The rover's stereo camera needs a mast, two a year, and as cheap as it can be. Heights are from the mast's lower end, where a glued plug made to suit your bore holds it.

At 204 mm the mast passes through the deck, in a 48.5 mm hole with a foam collar on top. The camera's eye should be at 588 mm. Its bracket is a collar that carries the eye 44 mm above the mast's top. The collar slips 46 mm down over the mast, and also fills its bore, but for a 17 mm way down the middle for the lead. Two 4.2 mm thread-forming screws enter from the rear, 14 and 32 mm below the top, and bite in the collar's inner part.

The camera's lead is 4.5 mm thick, and its plug passes a 14 mm hole. It must run inside the mast and come out to the rear, below the deck. Allow for a 50 N knock at the camera, sun and rain.

A stock pipe does this job with a saw and a drill. I choose ABS, 48 mm outside with a 3.5 mm wall, which drops through the deck's hole with 0.25 mm of room all round.

The knock bends it most at the deck: 50 N × 384 mm = 19 N m. The pipe's section modulus is about 5,080 mm³, so the stress is 3.8 MPa, far below what ABS bears. Metal would only add cost here. The pipe is black, which slows its ageing in the sun.

The length is 588 − 44 = 544 mm. The 41 mm bore leaves plenty of room for the lead.

Three holes are drilled, all in the rear wall. Two of 4.5 mm let the collar's screws pass freely, so that they pull on the collar's inner part and not on the pipe. One of 16 mm, 139 mm up, lets the lead out with its plug on, 65 mm below the deck and so out of the rain.

CAD program (OpenSCAD, mm):

```openscad
// Mast. z = 0 is its top.

$fn = 96;

CLEAR_4 = 4.5;
BELLY_Z = 152;
MAST_D = 48;
MAST_WALL = 3.5;
MAST_TOP = 700;
FOOT_T = 4;
MAST_PORT_Z = 295;
MAST_PORT_D = 16;
MAST_Z = BELLY_Z + FOOT_T;
COLLAR_SCREWS = [-32, -14];
eps = 0.1;

// A hole that goes in along -y from the mast's +y side, at height z.
module bore(diameter, depth, z) {
    translate([0, MAST_D / 2 + eps, z])
        rotate([90, 0, 0])
            cylinder(d = diameter, h = depth + eps);
}

difference() {
    translate([0, 0, MAST_Z - MAST_TOP])
        linear_extrude(height = MAST_TOP - MAST_Z)
            difference() {
                circle(d = MAST_D);
                circle(r = MAST_D / 2 - MAST_WALL);
            }
    bore(MAST_PORT_D, 10, MAST_PORT_Z - MAST_TOP);
    for (z = COLLAR_SCREWS)
        bore(CLEAR_4, 10, z);
}
```
